A sheet router stands on six legs, each with a levelling stud. This part closes the leg's lower end and passes the load from stud to leg.

- Leg: steel tube 200 x 200, wall 5, standing on the part's upper face.
- Stud: M20, upright, 17 mm outboard of the leg's axis. It turns in a threaded steel block, 50 x 50 x 20, which sits on the part inside the leg, centred on the stud.
- Below: a levelling pad of 120 mm diameter, whose top comes within 2 mm of the part's underside.
- Load: 5.5 kN up through the stud, when the floor is uneven.
- Dry workshop with wood dust; the joint is not taken apart.
- 900 a year.

The stud pushes up between the leg's walls, so this is a plate in bending. Taken as a strip across the leg's 190 mm inside, less the hole, 5.5 kN gives 5500 x 190/4 = 261,250 N mm. At 12 mm thickness the section is 168 x 12²/6 = 4032 mm³, so the stress is 65 MPa. At 6 mm it would be about 259 MPa, above the yield point of S235.

S235 welds readily to leg and block. Laser cutting makes outline and hole in one go, and powder coat follows welding.

The plate is 220 x 255 mm with its 22 mm hole in the middle, so it can be turned end for end. With the stud off the leg's axis, this leaves a ledge of 10 mm on two sides, 10.5 inboard and 44.5 outboard: room for a fillet weld all round. The underside is plain, since the pad lies close below. Corners are rounded to 4 mm.

CAD program (FreeCAD, mm):

```python
"""Foot plate."""

import FreeCAD as App
import Part
from FreeCAD import Vector

CLEARANCE = {3: 3.4, 4: 4.5, 5: 5.5, 6: 6.6, 8: 9, 10: 11, 20: 22}
FOOT_PLATE = (220, 255, 12)
LEVELLING_STUD = 20

length, width, thickness = FOOT_PLATE

piece = Part.makeBox(length, width, thickness, Vector(-length / 2, -width / 2, 0))
corners = [e for e in piece.Edges if e.BoundBox.ZLength > thickness / 2]
piece = piece.makeFillet(4, corners)

hole = Part.makeCylinder(CLEARANCE[LEVELLING_STUD] / 2, thickness + 2, Vector(0, 0, -1))
piece = piece.cut(hole)

result = piece
Part.show(result)
```
